Two flexible cable conduits run up the outside of a robot's lower arm. Both ends flex with every move, and the length on the arm must stay still without being crushed or chafed.

Design the piece that holds both. It sits on a flat, painted aluminium face. Taking the arm's centreline as datum, the conduits lie on that face at 15 mm to each side, and each is 18 mm in diameter. Two M5 threads lie on the centreline, 24 mm apart along the arm. A sheet-metal cover, 57 mm wide inside, will rest on top of your piece under one or both of the screws.

Expect welding spatter, vibration and the odd tug by hand. Three go on each arm, 900 a year.

Acetal is smooth, so it doesn't chafe the conduits, and it doesn't rust. The metal cover keeps most of the spatter off it. A section that is constant along the arm can be milled round a block, then faced to length, drilled and rounded at the channels' ends. At 900 a year that saves a mould.

Both channels are 17.6 mm wide and deep, open towards the arm. The 18 mm conduit is thus squeezed by 0.4 mm once the clamp's feet meet the face. Size sets the grip, not the fitter's wrist.

The screws go through the 12.4 mm web between the channels, where 5.5 mm holes leave about 3.4 mm on each side. The outer walls are 3.7 mm and the roof 6.4 mm, for a height of 24 mm. The width of 55 mm leaves the cover 1 mm on each side, and 2 mm chamfers clear the cover's bends. A length of 44 mm leaves 10 mm beyond each screw's centre.

Where the conduits leave the outermost clamps, they would rub on square edges with every move. The edges of both channels therefore have a 1.5 mm round at each end, which still leaves 2.2 mm of the outer walls there.

CAD program (FreeCAD, mm):

```python
"""Conduit clamp."""

import FreeCAD as App
import Part
from FreeCAD import Vector

CLEAR = {3: 3.4, 4: 4.5, 5: 5.5, 6: 6.6, 8: 9, 10: 11, 12: 13.5}
RIB_Y = -162
CONDUIT_GRIPPED = 17.6
CONDUIT_X = 15
CONDUIT_Y = RIB_Y - CONDUIT_GRIPPED / 2
CLAMP = (55, 44, 24)
CLAMP_HOLES = 12
CLAMP_ROUND = 1.5  # at the channels' ends, where the conduits bend


def bore(x, y, top, d, depth):
    return Part.makeCylinder(d / 2, depth, Vector(x, y, top), Vector(0, 0, -1))


def channel(x, axis, r, long):
    """A round-topped channel along y, open below."""
    y = -long / 2
    left, right = Vector(x - r, y, axis), Vector(x + r, y, axis)
    arch = Part.Arc(left, Vector(x, y, axis + r), right).toShape()
    sides = Part.makePolygon([right, Vector(x + r, y, -axis), Vector(x - r, y, -axis), left])
    return Part.Face(Part.Wire([arch] + sides.Edges)).extrude(Vector(0, long, 0))


wide, long, high = CLAMP
section = Part.makePolygon([Vector(x, -long / 2, z) for x, z in (
    (-wide / 2, 0),
    (wide / 2, 0),
    (wide / 2, high - 2),
    (wide / 2 - 2, high),
    (-wide / 2 + 2, high),
    (-wide / 2, high - 2),
    (-wide / 2, 0),
)])
part = Part.Face(section).extrude(Vector(0, long, 0))
for x in (-CONDUIT_X, CONDUIT_X):
    part = part.cut(channel(x, RIB_Y - CONDUIT_Y, CONDUIT_GRIPPED / 2, long))
part = part.removeSplitter()

part = part.makeFillet(CLAMP_ROUND, [
    e for e in part.Edges
    if abs(abs(e.CenterOfMass.y) - long / 2) < 0.01
    and abs(abs(e.CenterOfMass.x) - CONDUIT_X) < CONDUIT_GRIPPED / 2 + 0.01])

for y in (-CLAMP_HOLES, CLAMP_HOLES):
    part = part.cut(bore(0, y, high, CLEAR[5], high))

result = part
Part.show(result)
```
